Each jaw of a roll clamp is made of two 8 mm steel plates with 54 mm between them. This part joins the plates at the jaw's pivot, for good, and carries its bearings.

Both plates have a 32 mm hole on the pivot's axis. The pin is 20 mm and turns in two flanged dry bushes, one pushed in from each end: 23 mm outside, 16.5 mm long with the flange, which is 30 mm across and 1.5 mm thick. The clamp's frame stands outside them, with 74 mm between its faces, and the jaw must swing freely there.

At full air pressure the pin carries 15 kN across its axis, shared by both bushes. Two jaws a machine make 240 a year.

The plates need a fixed distance, so the boss has shoulders: 38 mm across for 54 mm in the middle, and a neck of 31.7 mm at each end that enters a plate's hole. The plates are pushed against the shoulders and welded, with no gauge needed.

Each neck is 8 mm long and ends flush with its plate. The boss is therefore 70 mm long, and with the two flanges the jaw measures 73 mm, 1 mm less than the frame's gap.

A 23 mm bore runs right through for the bushes. Each has 15 mm inside it, as the flange stays outside, and carries 7,500 / (20 × 15) = 25 MPa. The wall is 7.5 mm in the middle and about 4.3 mm at the necks, where the plates surround it. S355 bar is turned to shape, and the bore is reamed after welding, which would draw it narrower.

The model, in CadQuery:

```python
"""Jaw boss."""

import cadquery as cq

JAW_T = 8
JAW_H = 70
JAW_BOSS_D = 38
JAW_NECK_D = 32
JAW_BUSH_OD = 23
JAW_BOSS_EDGE = 0.5

collar = (
    cq.Workplane("XY")
    .workplane(offset=JAW_T)
    .circle(JAW_BOSS_D / 2)
    .extrude(JAW_H - 2 * JAW_T)
    .faces("|Z")
    .edges()
    .chamfer(JAW_BOSS_EDGE)
)

result = (
    cq.Workplane("XY")
    .circle((JAW_NECK_D - 0.3) / 2)
    .extrude(JAW_H)
    .union(collar)
    .faces(">Z")
    .workplane()
    .hole(JAW_BUSH_OD)
    .faces("<Z or >Z")
    .edges()
    .chamfer(JAW_BOSS_EDGE)
)
```
